The spray tank of a drone sits deep inside the body and is filled from above. A neck must lead from the tank's lid to the outside. Heights are from the lid's underside.

- The lid is 1.5 mm polypropylene with a 64.2 mm hole.
- The rim must be at 152 mm.
- A hand-tightened cap screws on with an M64 x 2 internal thread and, when tight, reaches 10.4 mm below the rim. Its soft gasket, 52 mm inside and 64.4 mm outside, must seal on the rim.
- A strainer basket hangs in the neck. Its body is 56 mm across, its rim 59.4 mm across and 0.4 mm thick.
- Below the thread, the body's rubber seal grips the neck with a 63.4 mm bore.
- It holds pesticide. 200 a year.

The joint to the lid must stay tight against pesticide, so the neck is polypropylene too and can be welded in. Cap, lid and rubber seal all suit a 64 mm outside. Polypropylene pipe comes in 63 and 75 mm, not in 64, and a 63 mm pipe would be loose in the 63.4 mm seal. So the neck is turned from 70 mm round bar and bored out to a 3 mm wall.

The 58 mm bore lets the basket's body pass with 1 mm all round and catches its rim. The rim sinks into a recess 59.8 mm across and 0.6 mm deep, so it lies 0.2 mm below the end face. The gasket therefore seals on the neck and not on a loose strainer.

The M64 x 2 thread is 12 mm long, more than the 10.4 mm that the cap reaches down, so the cap tightens on its gasket before the thread runs out. A 1 mm chamfer starts it. Below, the outside stays smooth for the rubber seal.

The model, in build123d:

```python
"""Filler neck."""

from build123d import *

TUBE_Z = 493
PLATE_T, PLATE_GAP = 1.5, 40
FLOOR = TUBE_Z - PLATE_GAP / 2
FRAME_BOTTOM = FLOOR - PLATE_T
STANDOFF = 8
LID_T = 1.5
TANK_TOP = FRAME_BOTTOM - STANDOFF - LID_T
NECK_D = 64
NECK_WALL = 3
NECK_TOP = 614
NECK_SEAT = (59.8, 0.6)


def ring(outside, bore, height):
    with BuildPart() as part:
        with BuildSketch():
            Circle(outside / 2)
            Circle(bore / 2, mode=Mode.SUBTRACT)
        extrude(amount=height)
    return part.part


with BuildPart() as neck:
    add(ring(NECK_D, NECK_D - 2 * NECK_WALL, NECK_TOP - TANK_TOP))
    chamfer(neck.edges().group_by(Axis.Z)[-1].sort_by(SortBy.RADIUS)[-1], 1)
    with Locations((0, 0, NECK_TOP - TANK_TOP)):  # sinks the basket's rim below the sealing face
        Hole(NECK_SEAT[0] / 2, NECK_SEAT[1])

result = neck.part
```
